The rod carries an air piston's push to the thumb in a force-feedback glove. Datum: the centre of the joint in the piston.

- Piston joint: a spherical seat of 2 mm bore, closed to a 1.6 mm opening by a lip formed after assembly. The rod must spin freely and tilt slightly.
- Guide: a dry bronze bush of 2.03 mm bore, in the cylinder's head. The head must slide on from the piston end.
- With the piston fully in, the head's outer face is 51.4 mm from the datum. There the rod must stop against it; the opening is 2.3 mm.
- Beyond, it carries a fork of 1.5 mm wire, to be joined permanently. The fork's hinge is about 67 mm from the datum.
- Stroke 44 mm; 16 N push, 50 N push or pull in abuse.
- Side load: 10 N at the hinge, 60 mm beyond the guide at full stroke.
- 25 a year.

Side load decides the material. At full stroke 10 N × 60 mm bends the rod by 600 N mm at the guide, and a 2 mm section has 0.785 mm³: 764 MPa. Soft stainless would stay bent, so the rod is stainless 420, turned, hardened and ground. It then yields at about 17 N.

The piston end is a 1.95 mm ball on a 1.3 mm neck, which leaves room to tilt within the 1.6 mm lip. Hollows of 0.6 mm radius blend the neck into ball and rod. Nothing at this end exceeds 2 mm, so the head slides over it.

At 51.4 mm a 2.8 mm collar begins, too large for the head's opening, and it stops the inward stroke there. The collar also holds the fork: a slot across it, 1.6 mm wide and deep, takes the wire between two cheeks for silver brazing.

Brazing softens the last few millimetres, but the bending moment there is at most about a third of that at the guide.

The model, in build123d:

```python
"""Thumb rod."""

import math
from types import SimpleNamespace as Sizes
from build123d import *

BOARD_AT, BOARD_TURN, BOARD_T = (16.7, 1.5, 114.9), 9, 1.6
THUMB_PIVOT = (-45, -22)
JACK_AT = (-6.1, -1.2)
SET_SCREW_L, SET_SCREW_DEPTH, SET_FLAT = 2.5, 2, 2.7  # an actuator comes off with its plug, its tube and this M2 set screw
LEAD_IN = 0.2
THUMB_HEIGHT = 10
MAGNET_ANGLE = 155
HALL_ASIDE = 5.4
PORT_Z = 6.3
PORT_X = 3.8
BARB_DIP = 20
OPTIC_TOP, MIRROR_GAP = 9.4, 2.7  # the reflected light peaks at a gap of 1.8, so it only falls along the stroke
MIRROR_T = 0.5
PISTON_L = 3.5
CUP_DEPTH = 2.8
SOCKET_FLOOR = 0.5
BALL_D = 1.95
ROD_D = 2
NECK_D = 1.3
NECK_R = 0.6
NECK_END = 1.4
CUSHION_T = 1.2
HEAD_T = 2.2
HEAD_SPIGOT = 2.7
PISTON_FOOT = OPTIC_TOP + MIRROR_GAP + MIRROR_T
HEAD_FOOT = PISTON_FOOT + PISTON_L + CUSHION_T  # plus the stroke
HEAD_TOP = HEAD_FOOT + HEAD_SPIGOT + HEAD_T
BALL_Z = PISTON_FOOT + PISTON_L - CUP_DEPTH + SOCKET_FLOOR + BALL_D / 2
THUMB_STROKE = 44
ROD_COLLAR, SLOT_DEPTH, BRAZE_GAP = 2.8, 1.6, 0.1
SEAT = 0.6
WIRE_D, WIRE_BEND_R = 1.5, 2.3  # 50 N gives 510 MPa in a finger's fork and 620 in the thumb's; beside the braze the wire keeps about 800
EAR_RISE = 3
KNOT_AT = 2.7
THUMB_TIP = Sizes(r=10.8, depth=14.5, vee=4.5, half=12)
BOARD = Plane(BOARD_AT, x_dir=Vector(1, 0, 0).rotate(Axis.Y, -BOARD_TURN), z_dir=(0, -1, 0)).location


def vee_angle(tip):
    return math.degrees(math.atan2(tip.vee, tip.half))


def rod_length(stroke):
    """From the ball's centre to the collar."""
    return HEAD_TOP + stroke - BALL_Z


def digit(name, at, height, facing, side, stroke, seat, tip, pads, cord, abduction, flexion, out, spin, curl):
    """One actuator: where it stands, the side of its air inlet and set screw, the side of its cord's knot, its five joint values, and the frame of each link."""
    d = Sizes(**locals())
    d.foot = BOARD * Pos(*at) * Rot(0, 0, facing)
    d.post = d.foot * Pos(0, 0, height)
    d.set_screw = d.foot * Pos(0, side * (SET_FLAT + SET_SCREW_L), -BOARD_T - SET_SCREW_DEPTH) * Rot(-90 * side, 0, 0)
    d.hall = d.foot * Pos(0, -side * HALL_ASIDE, -BOARD_T) * Rot(0, 0, 90 - 90 * side)
    d.jack = d.foot * Pos(*JACK_AT)
    d.gimbal = d.post * Rot(0, 0, abduction)
    d.magnets = d.gimbal * Rot(MAGNET_ANGLE - 90, 0, 0)
    d.cylinder = d.gimbal * Rot(flexion - 90, 0, 0)
    d.top = d.cylinder * Pos(0, 0, HEAD_FOOT + stroke)
    d.piston = d.cylinder * Pos(0, 0, PISTON_FOOT + out)
    d.rod = d.cylinder * Pos(0, 0, BALL_Z + out) * Rot(0, 0, spin)
    d.vee = d.rod * Pos(0, 0, rod_length(stroke) + seat + WIRE_D / 2 - WIRE_BEND_R * (1 / math.cos(math.radians(vee_angle(tip))) - 1))
    d.knot = d.vee * Rot(0, cord * (90 - vee_angle(tip)), 0) * Pos(0, 0, KNOT_AT)
    d.fork = d.vee * Pos(0, 0, tip.depth)
    d.hinge = d.fork * Rot(curl, 0, 0)
    d.band = d.hinge * Pos(0, tip.r + EAR_RISE, 0)
    d.elbow = d.cylinder * Pos(side * PORT_X, 0, PORT_Z) * Rot(-BARB_DIP, 0, 0) * Rot(0, 0, 90 - 90 * side)
    d.peg = d.cylinder * Pos(-side * PORT_X, 0, PORT_Z) * Rot(0, -90 * side, 0)
    return d


THUMB = digit("thumb", THUMB_PIVOT, THUMB_HEIGHT, -90, -1, THUMB_STROKE, SEAT, THUMB_TIP, (-31, -8.5), -1, abduction=-0.5, flexion=-2, out=30.5, spin=-12, curl=14.5)
NECK_START = math.sqrt((BALL_D / 2 + NECK_R) ** 2 - (NECK_D / 2 + NECK_R) ** 2)
BALL_EDGE = tuple(v * BALL_D / 2 / (BALL_D / 2 + NECK_R) for v in (NECK_D / 2 + NECK_R, NECK_START))
ROD_SHOULDER = NECK_END + math.sqrt(NECK_R**2 - (NECK_D / 2 + NECK_R - ROD_D / 2) ** 2)
d = THUMB

r, ball, collar = ROD_D / 2, BALL_D / 2, rod_length(d.stroke)
top = collar + d.seat + SLOT_DEPTH
with BuildPart() as bar:
    with BuildSketch(Plane.XZ):
        with BuildLine():
            ThreePointArc((0, -ball), (ball, 0), BALL_EDGE)
            RadiusArc(BALL_EDGE, (NECK_D / 2, NECK_START), NECK_R)
            Line((NECK_D / 2, NECK_START), (NECK_D / 2, NECK_END))
            RadiusArc((NECK_D / 2, NECK_END), (r, ROD_SHOULDER), NECK_R)
            Polyline((r, ROD_SHOULDER), (r, collar), (ROD_COLLAR / 2, collar), (ROD_COLLAR / 2, top - LEAD_IN), (ROD_COLLAR / 2 - LEAD_IN, top), (0, top), (0, -ball))
        make_face()
    revolve(axis=Axis.Z)
    with Locations((0, 0, top)):
        Box(2 * ROD_COLLAR, WIRE_D + BRAZE_GAP, SLOT_DEPTH, align=(Align.CENTER, Align.CENTER, Align.MAX), mode=Mode.SUBTRACT)

result = bar.part
```
